This is the shell of the innermost of three telescoping segments in a drone's left wing, from y 14 to y 388 mm out from the centre line, where the chord tapers from 327 to 291 mm; tubes inside carry the bending, and the shell takes 43 N of lift, rain and sun. The next segment slides 300 mm inside it, its root at y 326 when extended, its surface 1.3 mm inside this outline all round and a further 3 mm thinner, and it locks by an 8 mm sprung button 134 mm behind the centre line's leading edge at y 341 and y 41. The root rib takes 2.2 mm countersunk screws at y 18, 55 and 192 mm behind the same edge, above and below, and a 4 mm airspeed tube sits in the leading edge at y 175, with two 2 mm hoses running to the root; 60 a year.

The shell has to be thin, yet stay in shape round a sliding neighbour. I sinter it in PA12, 0.8 mm thick, leading edge down, so that the layers run along the span and not across it. Five hoops, 2 mm wide and 60 mm apart, and a 40 mm frame at the mouth hold the section. They use the 3 mm by which the next segment is thinner, and clear it by 0.5 mm.

The mouth flares over its last 3 mm, so its rim doesn't scrape the segment. The segment's own taper centres it, closing the gap in the mouth to 0.5 mm as it slides out. Between the two lock holes runs a 5 mm wide track, or the button would catch on every hoop. The holes are 9.2 mm, each in a shallow dish for a fingertip.

Four countersinks take the rib's screws, so the shell comes off for cleaning. The airspeed tube is bonded into a 6 mm boss, and two hoops have 5 mm holes for its hoses.

The part in build123d (millimetres):

```python
"""Left inner skin.

x runs forward from the leading edge at the centre line, y out to the left tip, z up from 166.5 mm below that edge.
"""

import functools
import math
from build123d import *

CUT = Mode.SUBTRACT
FAR = 1200  # beyond any piece
BOND = 0.1  # glue line
SMALL_CLEAR = 2.5
SUNK_HEAD = 3.8  # of a countersunk 2.2 tapping screw
HALF_SPAN = 1067
LEAD_X = (0, -45)
CHORD = (328, 226)
CHORD_Z = (166.5, 175.5)
THICKNESS = (50.5, 39.5)
CAMBER = 0.04
SKIN = 0.8
INNER, MIDDLE, OUTER = range(3)
SLIDE_GAP, HOOP_DEPTH = 0.5, 1.5
STEP = SKIN + SLIDE_GAP  # each segment steps in by this all round, and is thinner by the hoops that surround it
ROOT_Y, INNER_MOUTH, MIDDLE_MOUTH = 14, 388, 728
OVERLAP, TRAVEL = 62, 300
MIDDLE_ROOT, OUTER_ROOT = INNER_MOUTH - OVERLAP, MIDDLE_MOUTH - OVERLAP
RIB_WEB = 1
RIB_SPIGOT = 8
MIDDLE_HEAD, OUTER_HEAD = MIDDLE_ROOT + 24, OUTER_ROOT + 38  # where each sliding rib meets its skin
HOOP_COUNT, HOOP_PITCH, HOOP_WIDTH = 5, 60, 2
MOUTH_FRAME, MOUTH_FLARE, FRAME_ENDS = 40, (3, 1.2), (3, 25)  # ends: from the leading and the trailing edge
SKIN_SCREW_SINK = 0.1
SKIN_SCREWS_X = (-55, -192)
SKIN_SCREWS = {INNER: (ROOT_Y + RIB_SPIGOT / 2, SKIN_SCREWS_X, (1, -1)), MIDDLE: (MIDDLE_HEAD + RIB_SPIGOT / 2, SKIN_SCREWS_X, (1, -1)),
               OUTER: (HALF_SPAN - RIB_WEB - RIB_SPIGOT / 2, (-90, -165), (1,))}  # y, xs, upper and lower face
PITOT_Y = 175
PITOT_D = 4
PITOT_SEAT = 3.5
PITOT_FOOT = (2.6, 6)
HOSE_BACK = 4.6
HOSE_HOLE = 5
SPAR_Z = 183
LOCK_BACK, LOCK_PAD, LOCK_DISH = 9, 15, (18, 1.2)  # dish: radius, depth
LOCK_AT = {MIDDLE: (-134, MIDDLE_HEAD - LOCK_BACK, 198.2), OUTER: (-122, OUTER_HEAD - LOCK_BACK, 194.5)}  # each on a track of its own
BUTTON_D = 8
BUTTON_TRACK = 5
PLUNGER_PLAY = 0.4


def about(middle, width):
    return middle - width / 2, middle + width / 2


def between(pair, share):
    return pair[0] + (pair[1] - pair[0]) * share


ALL = about(0, 2 * FAR)


def block(xs, ys, zs, corner=0, mode=Mode.ADD):
    """A box between limits, its upright edges rounded by corner."""
    box = Solid.make_box(xs[1] - xs[0], ys[1] - ys[0], zs[1] - zs[0], Plane((xs[0], ys[0], zs[0])))
    add(box.fillet(corner, box.edges().filter_by(Axis.Z)) if corner else box, mode=mode)


def axis_of(*place):
    """The ends of the line that the one pair among x, y and z gives."""
    return [Vector(*(v[k] if isinstance(v, tuple) else v for v in place)) for k in (0, 1)]


def boss(d, x, y, z, mode=Mode.ADD):
    """A cylinder along the coordinate that is a pair."""
    start, end = axis_of(x, y, z)
    add(Solid.make_cylinder(d / 2, (end - start).length, Plane(start, z_dir=end - start)), mode=mode)


def bore(d, x, y, z, lead_in=0):
    """A hole along the coordinate that is a pair, chamfered where it starts."""
    boss(d, x, y, z, CUT)
    if lead_in:
        start, end = axis_of(x, y, z)
        add(Solid.make_cone(d / 2 + lead_in, d / 2, lead_in, Plane(start, z_dir=end - start)), mode=CUT)


def handed(part, side):
    return part if side > 0 else mirror(part, Plane.XZ)


def camber_line(share):
    return 1 - ((share - 0.4) / (0.4 if share < 0.4 else 0.6)) ** 2


def half_thickness(u, thickness):
    return 5 * thickness * (0.2969 * math.sqrt(u) - 0.126 * u - 0.3516 * u ** 2 + 0.2843 * u ** 3 - 0.1036 * u ** 4) + SKIN / 2 * u


def airfoil(lead, chord, thickness, camber, inset):
    """A NACA four-digit section behind the point lead, drawn in by inset and cut off where it is one skin thick."""
    def spot(t):
        return Vector(-t * t * chord, 0, camber * chord * camber_line(t * t) + math.copysign(half_thickness(t * t, thickness), t))

    last, beyond = 0.5, 1
    for _ in range(30):
        u = (last + beyond) / 2
        last, beyond = (u, beyond) if half_thickness(u, thickness) > 1.03 * inset + SKIN / 2 else (last, u)
    points = []
    for k in range(-14, 15):
        t = math.sqrt(last) * k / 14
        way = (spot(t + 1e-4) - spot(t - 1e-4)).normalized()
        points.append(Vector(lead) + spot(t) + Vector(-way.Z, 0, way.X) * inset)
    return Wire([Edge.make_spline(points, parameters=list(range(len(points)))), Edge.make_line(points[-1], points[0])])


def wing_station(y, segment=INNER):
    """The leading edge, chord and thickness that a segment's section is drawn in from."""
    share = y / HALF_SPAN
    return Vector(between(LEAD_X, share), y, between(CHORD_Z, share)), between(CHORD, share), between(THICKNESS, share) - 2 * HOOP_DEPTH * segment


def wing_section(y, segment, inset=0):
    return airfoil(*wing_station(y, segment), CAMBER, STEP * segment + inset)


def wing_body(y0, y1, segment, inset=0, ramp=None):
    """A segment between two stations, inset from its surface; a ramp tapers its inboard end."""
    start = [(y0, inset + ramp[1]), (y0 + ramp[0], inset)] if ramp else [(y0, inset)]
    return Solid.make_loft([wing_section(y, segment, depth) for y, depth in (*start, (y1, inset))], ruled=True)


def wing_z(x, y, segment=INNER, face=0):
    """The height of the mean line, or of the upper (+1) or lower (-1) face before it is drawn in."""
    lead, chord, thickness = wing_station(y, segment)
    u = (lead.X - x) / chord
    return lead.Z + CAMBER * chord * camber_line(u) + face * half_thickness(u, thickness)


def on_skin(x, y, segment, face=1):
    """A place on a segment's surface whose z axis points out of it."""
    behind, ahead = (Vector(at, y, wing_z(at, abs(y), segment, face)) for at in about(x, 1))
    out = (ahead - behind).normalized().rotate(Axis.Y, -90 * face)
    return Location(Plane((behind + ahead) / 2 - out * STEP * segment, x_dir=(0, -1, 0), z_dir=out))


def skin_screws(segment, side=1):
    y, xs, faces = SKIN_SCREWS[segment]
    return [on_skin(x, side * y, segment, face) * Pos(0, 0, -SKIN_SCREW_SINK) for face in faces for x in xs]


def behind_lead(y, back):
    return wing_station(y)[0] - (back, 0, 0)


def hoop_stations(mouth):
    return [mouth - OVERLAP - HOOP_WIDTH - HOOP_PITCH * k for k in range(HOOP_COUNT)]


def stiffeners(segment, mouth):
    """The hoops, mouth frame and lock track of a skin: they fill it up to the way that the next segment sweeps."""
    root, child = mouth - OVERLAP, segment + 1
    (lead, chord, _), (lock_x, lock_y, _) = wing_station(mouth), LOCK_AT[child]
    clear = wing_section(root, child, -SLIDE_GAP)
    flare = [wing_section(mouth - MOUTH_FLARE[0], child, -SLIDE_GAP), wing_section(mouth + BOND, child, -SLIDE_GAP - MOUTH_FLARE[1])]
    with BuildPart() as guides:
        for y in hoop_stations(mouth):
            block(ALL, about(y, HOOP_WIDTH), ALL)
        block((lead.X - chord + FRAME_ENDS[1], lead.X - FRAME_ENDS[0]), (mouth - MOUTH_FRAME, mouth), ALL)
        block(about(lock_x, BUTTON_TRACK), (lock_y - TRAVEL, mouth), (SPAR_Z, FAR))
        for y in (lock_y, lock_y - TRAVEL):
            boss(LOCK_PAD, lock_x, y, (SPAR_Z, FAR))
        add(Solid.make_loft([Pos(0, -TRAVEL) * clear, clear, *flare], ruled=True), mode=CUT)
    return guides.part


def lock_holes(segment):
    """The next segment locks both extended and stowed; each hole is dished for a fingertip."""
    x, y, _ = LOCK_AT[segment + 1]
    for at in (y, y - TRAVEL):
        bore(BUTTON_D + 3 * PLUNGER_PLAY, x, at, (SPAR_Z, FAR))
        with Locations(on_skin(x, at, segment) * Pos(0, 0, LOCK_DISH[0] - LOCK_DISH[1])):
            Sphere(LOCK_DISH[0], rotation=(90, 0, 0), mode=CUT)


def skin_screw_holes(segment):
    with Locations(*skin_screws(segment)):
        CounterSinkHole(SMALL_CLEAR / 2, SUNK_HEAD / 2, 2 * SKIN, 90)


@functools.cache
def make_inner_skin(side=1):
    x, y, z = behind_lead(PITOT_Y, PITOT_SEAT)
    with BuildPart() as room:
        add(wing_body(ROOT_Y - 1, INNER_MOUTH + 1, INNER, SKIN))
        add(stiffeners(INNER, INNER_MOUTH), mode=CUT)
        if side > 0:
            boss(2 * PITOT_D, (x, 0), y, z, CUT)
    with BuildPart() as skin:
        add(wing_body(ROOT_Y, INNER_MOUTH, INNER))
        add(room.part, mode=CUT)
        lock_holes(INNER)
        skin_screw_holes(INNER)
        if side > 0:
            boss(PITOT_FOOT[1], (x, 0), y, z)
            bore(PITOT_D + BOND, (x, 0), y, z)
            with Locations(*[behind_lead(at, HOSE_BACK) for at in hoop_stations(INNER_MOUTH) if at < PITOT_Y]):
                bore(HOSE_HOLE, 0, about(0, HOOP_WIDTH), 0)
    return handed(skin.part, side)


result = make_inner_skin(1)
```
